- Seals a pilot valve's mounting plate to the rear of a pump housing.
- Datum: centre of the joint; x across, z up.
- Both faces are milled, 80 x 102 mm with 12 mm corners.
- Four 5/16 inch screws at (±27.5, ±38), tightened to 10 N m.
- The valve's nose passes through into a housing cavity 61 x 29 mm with 6 mm corners, at exhaust pressure.
- Two supply holes, 11 mm across, at (0, ±32), at 8.6 bar.
- Two control passages at (13.5, 30) and (−13.5, −30), 8 mm in the housing and 4 mm in the valve. They swing between supply and exhaust pressure and must not leak into their neighbours.
- Oily, damp air.
- Fitters replace it on site and may turn it over.
- 4,000 a year.

Flat milled faces and oily air call for plain nitrile sheet, cut on a steel-rule die. I take 1.5 mm, which the screws close to about 1.3.

The outline, the window for the nose and the supply holes follow the joint. The control passages need some thought. They lie on one diagonal, so a gasket fitted back to front would blank them both, and the pump would never reverse. I punch 5 mm holes on both diagonals. The two spare ones end on flat metal, and the gasket works with either face outward.

Five millimetres also keeps good lands. Between a supply hole and a control hole, √(13.5² + 2²) − 5.5 − 2.5 leaves 5.6 mm, the narrowest web in the part. That is enough for the cutting die. Beside the housing's 8 mm passage, 4.1 mm of it is clamped to seal. The screw holes are 8.8 mm.

CAD program (CadQuery, mm):

```python
"""Pilot gasket, drawn flat: x across, y for the joint's z, and the thickness from z = 0 up."""

import cadquery as cq


def grid(u, v):
    return [(i * u, j * v) for i in (-1, 1) for j in (-1, 1)]


CLEAR = {"UNC_1_4": 7, "UNC_5_16": 8.8, "UNC_3_8": 10.5, "UNF_1_2": 13}
REAR_W = 80
REAR_H = 102
REAR_R = 12
REAR_HOLES = grid(27.5, 38)
GASKET_T = 1.5
PORT_PITCH = 16
AIR_D = 11
SUPPLY = [(0, s * 2 * PORT_PITCH) for s in (1, -1)]
SIGNAL = [(s * 13.5, s * 30) for s in (1, -1)]
CHANNEL_W = 5
LINER_END = 20.5
SHUTTLE_TRAVEL = 8
SHUTTLE_END = LINER_END + SHUTTLE_TRAVEL / 2 + 0.5  # half the length of the valve's spool, which always stands proud of its sleeve; a pin's head bears on each end
PIN_HEAD_T = 1.5
CAVITY_W = 2 * (SHUTTLE_END + PIN_HEAD_T) + SHUTTLE_TRAVEL
CAVITY_H = 29
CAVITY_R = 6


def both_sides(places):
    return [*places, *((-x, y) for x, y in places)]


def rounded_plate(w, h, r):
    return cq.Workplane("XY").rect(w, h).extrude(GASKET_T).edges("|Z").fillet(r)


gasket = (
    rounded_plate(REAR_W, REAR_H, REAR_R)
    .cut(rounded_plate(CAVITY_W, CAVITY_H, CAVITY_R))
    .faces(">Z")
    .workplane(origin=(0, 0, 0))
    .pushPoints(REAR_HOLES)
    .hole(CLEAR["UNC_5_16"])
    .pushPoints(SUPPLY)
    .hole(AIR_D)
    .pushPoints(both_sides(SIGNAL))
    .hole(CHANNEL_W)
)

result = gasket
```
